The robot's fingertips are printed nylon shells. Each needs a core that takes the forces of the last joint; eight per robot, 400 a year.

Datum: the tip joint's axis, with the finger pointing down.
- Joint pin: 3 mm, held in the finger's first bone. The core turns on it by 90 degrees.
- Link pin: 2 mm, held by the core, 4 mm above the joint and 4 mm toward the back of the hand. The link runs beside the core, its middle 3.35 mm from the finger's mid-plane. In a grip it pushes with up to 110 N.
- First bone: its slot runs from 2.7 mm on one side of the mid-plane to 4.3 mm on the link's side, and ends 10 mm above the joint.
- Shell: starts about 9 mm from the joint and ends at 42 mm. On the palm side it has a flat for the rubber pad, 4.5 mm from the middle. The pad's centre is 27 mm below the joint and presses with about 12 N.

The link pushes on a pin that sticks out of one side of the core, so it also tries to tilt the pin in its hole. With 3.4 mm of pin in the core, the hole's edge sees about 90 MPa. That is far beyond printed nylon but easy for 7075.

All features run straight through, so the core is laser-cut from 5 mm plate. That leaves 0.2 mm to the slot's wall on one side and room for the link on the other. The pin holes are reamed in a jig: 3.05 mm to turn on the joint pin, 2 mm to grip the link pin. The head is rounded and stays within 10 mm of the joint, so it can turn in the slot.

Below it a 5 mm square tang reaches down to 25 mm and is bonded into the shell. The square keeps the shell from twisting, and leaves nylon between tang and pad. At its root the pad's force gives only about 11 MPa.

The model, in FreeCAD:

```python
"""Fingertip core. Carries the joint's and the link's pins, whose load nylon would not bear"""

import math
import FreeCAD as App
import Part
from FreeCAD import Vector

LINK_PIN = 4  # the crossed link's pins lie this far from their joints, both ways
TANG, TANG_Z = 5, -25  # the square tang of a fingertip's core


def profile(y, *corners):
    """A polygon in the XZ plane at y; a corner (x, z, r) is rounded."""
    points, ends, edges = [Vector(corner[0], y, corner[1]) for corner in corners], [], []
    arcs = []
    for k, corner in enumerate(corners):
        here = points[k]
        back, ahead = (points[k - 1] - here).normalize(), (points[(k + 1) % len(points)] - here).normalize()
        radius, half = corner[2] if len(corner) > 2 else 0, back.getAngle(ahead) / 2
        ends.append((here + back * (radius / math.tan(half)), here + ahead * (radius / math.tan(half))))
        middle = here + (back + ahead).normalize() * (radius * (1 / math.sin(half) - 1))
        arcs.append(Part.Arc(ends[k][0], middle, ends[k][1]).toShape() if radius else None)
    for k, arc in enumerate(arcs):
        if (ends[k - 1][1] - ends[k][0]).Length > 1e-6:
            edges.append(Part.LineSegment(ends[k - 1][1], ends[k][0]).toShape())
        if arc:
            edges.append(arc)
    return Part.Face(Part.Wire(edges))


def pin_hole(d, x, z):
    return Part.makeCylinder(d / 2, 40, Vector(x, -20, z), Vector(0, 1, 0))


half = TANG / 2
core = profile(-half, (-half, TANG_Z), (half, TANG_Z), (half, -8, 2), (5, -4, 3), (7, 7, 2.8), (-4.2, 4, 3.5), (-4.2, -4, 3), (-half, -8, 2)).extrude(Vector(0, TANG, 0))
core = core.cut([pin_hole(3.05, 0, 0), pin_hole(2, LINK_PIN, LINK_PIN)])

result = core
Part.show(result)
```
